Each handle of our pliers is two steel plates, each 2.66 mm thick, with a 4.5 mm thick wooden grip on both outside faces. I need the piece that joins the grips through the steel.

Measure from the face where the plates meet. One plate has a 4.5 mm hole, and your part must stay fast in it. The other has a 4.7 mm hole to pass through. Each grip has a blind socket over the hole, 4.6 mm across and 1.5 mm deep, and should be located by it. An M3 × 5 button head screw comes in from each side, its head bearing 6.16 mm from the datum. Tightening is 0.15 N m.

Wood shrinks, so owners must be able to tighten the screws again, and to change the grips without the part turning or dropping out. Expect damp hands. 4,800 a year.

Two screws meeting from opposite sides suggest one threaded tube. It is turned from stainless 303, which cuts and taps cleanly, and tapped M3 right through so that either end takes a screw.

The outside is 4.53 mm: 0.03 mm tight in the 4.5 mm hole, so it neither spins nor falls out, and free in the 4.7 mm one. A 0.2 mm chamfer at each end starts it in the press.

The length is 8 mm, centred on the joint. Each end stands 1.34 mm out of the steel and locates a grip in its socket. It stops 0.16 mm short of the socket's floor, so the grip is clamped against the plate and not against the sleeve.

The screw heads bear more than 2 mm beyond the sleeve's ends, which leaves travel for tightening again. Each screw has 2.8 mm of thread engaged, and the two tips stay 2.3 mm apart.

The model, in OpenSCAD:

```openscad
// Sleeve.

$fn = 96;

THREAD = 3;
SLEEVE_FIT = 4.5;
SLEEVE = SLEEVE_FIT + 0.03;
SLEEVE_LONG = 8;
SLEEVE_BREAK = 0.2;

eps = 0.01;

module sleeve() {
    difference() {
        rotate_extrude()
            polygon([
                [0, -SLEEVE_LONG / 2],
                [SLEEVE / 2 - SLEEVE_BREAK, -SLEEVE_LONG / 2],
                [SLEEVE / 2, -SLEEVE_LONG / 2 + SLEEVE_BREAK],
                [SLEEVE / 2, SLEEVE_LONG / 2 - SLEEVE_BREAK],
                [SLEEVE / 2 - SLEEVE_BREAK, SLEEVE_LONG / 2],
                [0, SLEEVE_LONG / 2]
            ]);
        cylinder(h = SLEEVE_LONG + 2 * eps, d = THREAD, center = true);
    }
}

sleeve();
```
